- Turns on a robotic arm's vertical first joint (J1) and carries the drive of the horizontal second joint (J2).
- Datum: where both axes cross; x along J2, z up.
- J1's output: face at z = -118, 140 mm across at the seam, 45 mm pilot, six M6 threads at (±26, ±15) and (0, ±30), 5 mm dowel at (15, -26). The screws go in from above.
- J2's drive: enters from x = -58 and reaches x = 99. Its 128 mm flange rests at x = -33.5, with a 106 mm body, eight M5 screws on a 117 mm circle and one 4 mm dowel.
- The next link wraps the top with a 76 mm radius and swings ±90°.
- A round cap closes the far end at x = 101: 102 mm opening, four M2.5 screws on a 112 mm circle. A 2 mm O-ring round its lip lies in a rebate of the opening, 2.3 mm wide and 1.5 mm deep.
- A flat bundle of leads climbs from J1's bore to the drive's far end.
- Peak torque 200 Nm at either joint; 120 a year.

J2's drive sets the shape: a horizontal barrel with a neck down to J1. I cast both in one piece of A356 round a single core, then machine the three ends.

The barrel has a 73 mm radius, 3 mm inside the link that wraps it, which leaves 9 mm round the drive's flange. Beyond the drive's mounting ring the wall is about 4.5 mm. The neck starts round at the seam and shifts toward +x as it rises, because the leads go up on that side, past the drive's thick mounting ring. A 16 mm blend rounds the corner between neck and barrel.

J1's screws sit deep under the barrel. Six 10.5 mm holes in its top let the 10 mm screw heads and the key pass, and two of them are drilled on through the mounting ring. Plugs close them afterwards. At 200 Nm each M6 carries 200 / (6 × 0.03) = 1.1 kN across its joint, which the clamped faces and the dowel share.

The part in CadQuery (millimetres):

```python
"""Shoulder."""

import math
import cadquery as cq

J1_FACE, J2_FACE = -118, -58
SEAM = 0.8
WALL = 4.5  # of the cast links
SHOULDER_R = 73
SHOULDER_BLEND = 16
SHOULDER_BARREL = [(SHOULDER_R, J2_FACE + SEAM), (SHOULDER_R, 86), (62, 101)]
SHOULDER_NECK = [(J1_FACE, -70, 70, -70, 70, 2), (-102, -70, 70, -69, 69, 2), (-85, -62, 76, -65, 65, 2), (-67, -44, 82, -56, 56, 2.2), (-50, -38, 84, -49, 49, 2.5), (-30, -34, 84, -46, 46, 2.6)]


def section(z, x0, x1, y0, y1, n):
    """A limb's outline at z. n: 2 an ellipse, more is fuller."""
    mid_x, mid_y, edges = (x0 + x1) / 2, (y0 + y1) / 2, []
    for side, x_end in ((1, x1), (-1, x0)):
        turns = [k * math.pi / 400 for k in range(401)]
        fine = [cq.Vector(mid_x + (x_end - mid_x) * (abs(math.sin(t)) ** (2 / n) if 0 < k < 400 else 0), mid_y - side * (y1 - mid_y) * math.copysign(abs(math.cos(t)) ** (2 / n), math.cos(t)), z) for k, t in enumerate(turns)]
        run = [0]
        for a, b in zip(fine, fine[1:]):
            run.append(run[-1] + (b - a).Length)
        points = [fine[0]]
        for k in range(1, 10):
            s = run[-1] * k / 10
            i = sum(r <= s for r in run) - 1
            points.append(fine[i] + (fine[i + 1] - fine[i]) * ((s - run[i]) / (run[i + 1] - run[i])))
        points.append(fine[-1])
        tangents = [cq.Vector(way * side * run[-1] / 10, 0, 0) for way in (1, -1)]
        edges.append(cq.Edge.makeSpline(points, tangents=tangents, parameters=list(range(11)), scale=False))
    return cq.Wire.assembleEdges(edges)


def row_at(rows, z):
    """The row at z, on curves that pass through the given rows and never overshoot them."""
    rates = [[(v - u) / (b[0] - a[0]) for u, v in zip(a, b)] for a, b in zip(rows, rows[1:])]
    slopes = [rates[0], *([2 * p * q / (p + q) if p * q > 0 else 0 for p, q in zip(a, b)] for a, b in zip(rates, rates[1:])), rates[-1]]
    k = min(max(sum(r[0] <= z for r in rows) - 1, 0), len(rows) - 2)
    h = rows[k + 1][0] - rows[k][0]
    t = (z - rows[k][0]) / h
    return [(1 + 2 * t) * (1 - t) ** 2 * a + t * (1 - t) ** 2 * h * p + t * t * (3 - 2 * t) * b + t * t * (t - 1) * h * q for a, b, p, q in zip(rows[k], rows[k + 1], slopes[k], slopes[k + 1])]


def limb(rows, start, end, wall=0, step=14):
    """A smooth solid through the rows, from z = start to end; with wall, the room inside it."""
    count, wires = max(round((end - start) / step), 4), []
    for k in range(count + 1):
        z = start + (end - start) * k / count
        row, low, high = (row_at(rows, z + d) for d in (0, -4, 4))
        sides = [row[i] + (1 if i % 2 else -1) * wall * math.hypot(1, (high[i] - low[i]) / 8) for i in range(1, 5)]
        wires.append(section(z, *sides, row[5]))
    return cq.Workplane(obj=cq.Solid.makeLoft(wires))


def polar(radius, angle):
    return (radius * math.cos(math.radians(angle)), radius * math.sin(math.radians(angle)))


TIGHT = 0.02  # on the diameter of a dowel's hole
DOWEL_PROUD = 4
HUB_PLATE = 8
CAST_PLATE = HUB_PLATE + 2  # before it is faced for the screw heads
DOWEL_ANGLE = 30
SHOULDER_PLUG = 10.5

# The large cartridge
PILOT = 22.5
LINK_R = 30
LINK_CLEAR = 6.6
LINK_HEAD = 10
DOWEL = 5
FLANGE = 64
MOUNT_R = 58.5
MOUNT_SCREW = 5
MOUNT_COUNT = 8
MOUNT_DOWEL = 4
BODY = 53
SEAT_Z = MOUNT_SCREW + 4.5 + 15
RING_END = SEAT_Z + 3 * MOUNT_SCREW + 2  # where the thick ring ends that a cartridge is screwed to
HEAD_ROOM = LINK_R + LINK_HEAD / 2 + 0.5

# The shoulder cap
CAP_SCREWS_R, CAP_OPENING = 56, 51
CAP_FLANGE = 6
CAP_SCREW = 2.5
REBATE = 2.3
REBATE_DEPTH = 1.5

# The access holes over J1's screws: the top of each plug
shoulder_plugs = [(x, y, math.sqrt(SHOULDER_R**2 - (abs(y) + SHOULDER_PLUG / 2) ** 2)) for x, y in (polar(LINK_R, 30 + 60 * k) for k in range(6))]

# A barrel and its limb, with the corner between them rounded
(r0, x0), (r1, x1), (r2, x2) = SHOULDER_BARREL
barrel = (
    cq.Workplane("XZ")
    .moveTo(x0, 0)
    .lineTo(x0, r0)
    .lineTo(x1, r1)
    .tangentArcPoint((x2, r2), relative=False)
    .lineTo(x2, 0)
    .close()
    .revolve(360, (0, 0, 0), (1, 0, 0))
)
skin = (
    barrel.union(limb(SHOULDER_NECK, J1_FACE, -30))
    .edges(cq.selectors.BoxSelector((-70, -70, -SHOULDER_R), (90, 70, -35)))
    .fillet(SHOULDER_BLEND)
)

# The room inside
inner, end = SHOULDER_R - WALL, x2 - CAP_FLANGE
ring = J2_FACE + RING_END
room = (
    cq.Workplane("XZ")
    .polyline([(ring, 0), (ring, BODY + 1), (ring + 4, inner), (end - 9, inner), (end, inner - 6), (end, 0)])
    .close()
    .revolve(360, (0, 0, 0), (1, 0, 0))
)
for x, y, z in shoulder_plugs:
    if x > ring:
        room = room.cut(cq.Workplane("XY", origin=(x, y, z - 6)).circle(SHOULDER_PLUG / 2 + 3.5).extrude(SHOULDER_R - z + 6))
drum = cq.Workplane("YZ", origin=(J2_FACE, 0, 0)).circle(SHOULDER_R - 1).extrude(RING_END + 2)
room = room.union(limb(SHOULDER_NECK, J1_FACE + CAST_PLATE, -40, wall=WALL).cut(drum))
part = skin.cut(room)

# J1's output seat: pilot bore, screw holes with a face for the heads, dowel hole
output_bore = (
    cq.Workplane("XZ", origin=(0, 0, J1_FACE))
    .polyline([(0, -0.5), (PILOT + 1, -0.5), (PILOT, 0.5), (PILOT, HUB_PLATE), (HEAD_ROOM, HUB_PLATE), (HEAD_ROOM, CAST_PLATE + 1), (0, CAST_PLATE + 1)])
    .close()
    .revolve(360, (0, 0, 0), (0, 1, 0))
)
output = cq.Workplane(cq.Plane(origin=(0, 0, J1_FACE), xDir=(*polar(1, -30), 0), normal=(0, 0, -1)))
part = (
    part.cut(output_bore)
    .copyWorkplane(output)
    .polarArray(LINK_R, 0, 360, 6)
    .circle(LINK_CLEAR / 2)
    .cutBlind(-HUB_PLATE - 0.5)
    .copyWorkplane(output)
    .pushPoints([polar(LINK_R, DOWEL_ANGLE)])
    .circle((DOWEL + TIGHT) / 2)
    .cutBlind(-HUB_PLATE - 0.5)
)

# J2's cartridge seat: two bores, tapped holes, and the hole for the dowel that clocks it
cartridge_bore = (
    cq.Workplane("XZ", origin=(J2_FACE, 0, 0))
    .polyline([(0, 0), (0, FLANGE + 0.5), (SEAM, FLANGE + 0.5), (SEAM + 0.5, FLANGE), (SEAT_Z, FLANGE), (SEAT_Z, BODY + 0.5), (SEAT_Z + 0.5, BODY), (RING_END + 1, BODY), (RING_END + 1, 0)])
    .close()
    .revolve(360, (0, 0, 0), (1, 0, 0))
)
seat = cq.Workplane(cq.Plane(origin=(J2_FACE + SEAT_Z, 0, 0), xDir=(0, -1, -1), normal=(1, 0, 0)))
part = (
    part.cut(cartridge_bore)
    .copyWorkplane(seat)
    .polarArray(MOUNT_R, 0, 360, MOUNT_COUNT)
    .circle(MOUNT_SCREW / 2)
    .cutBlind(3 * MOUNT_SCREW)
    .copyWorkplane(seat)
    .pushPoints([polar(MOUNT_R, 540 / MOUNT_COUNT)])
    .circle((MOUNT_DOWEL + TIGHT) / 2)
    .cutBlind(DOWEL_PROUD + 2)
)

# The cap's seat
cap = cq.Workplane("YZ", origin=(x2, 0, 0))
part = (
    part.copyWorkplane(cap)
    .circle(CAP_OPENING)
    .cutBlind(-CAP_FLANGE - 1)
    .copyWorkplane(cap)
    .circle(CAP_OPENING + REBATE)
    .cutBlind(-REBATE_DEPTH)
    .copyWorkplane(cap)
    .polarArray(CAP_SCREWS_R, 45, 360, 4)
    .circle(CAP_SCREW / 2)
    .cutBlind(-CAP_FLANGE - 0.5)
)

# The access holes, through the top and on through the ring
top_holes = (
    cq.Workplane("XY", origin=(0, 0, 35))
    .pushPoints([p[:2] for p in shoulder_plugs])
    .circle(SHOULDER_PLUG / 2)
    .extrude(SHOULDER_R + 1 - 35)
)
ring_holes = (
    cq.Workplane("XY", origin=(0, 0, -SHOULDER_R - 10))
    .pushPoints([p[:2] for p in shoulder_plugs if p[0] < -LINK_R / 2])
    .circle(SHOULDER_PLUG / 2)
    .extrude(SHOULDER_R + 10 - 35)
)

result = part.cut(top_holes).cut(ring_holes)
```
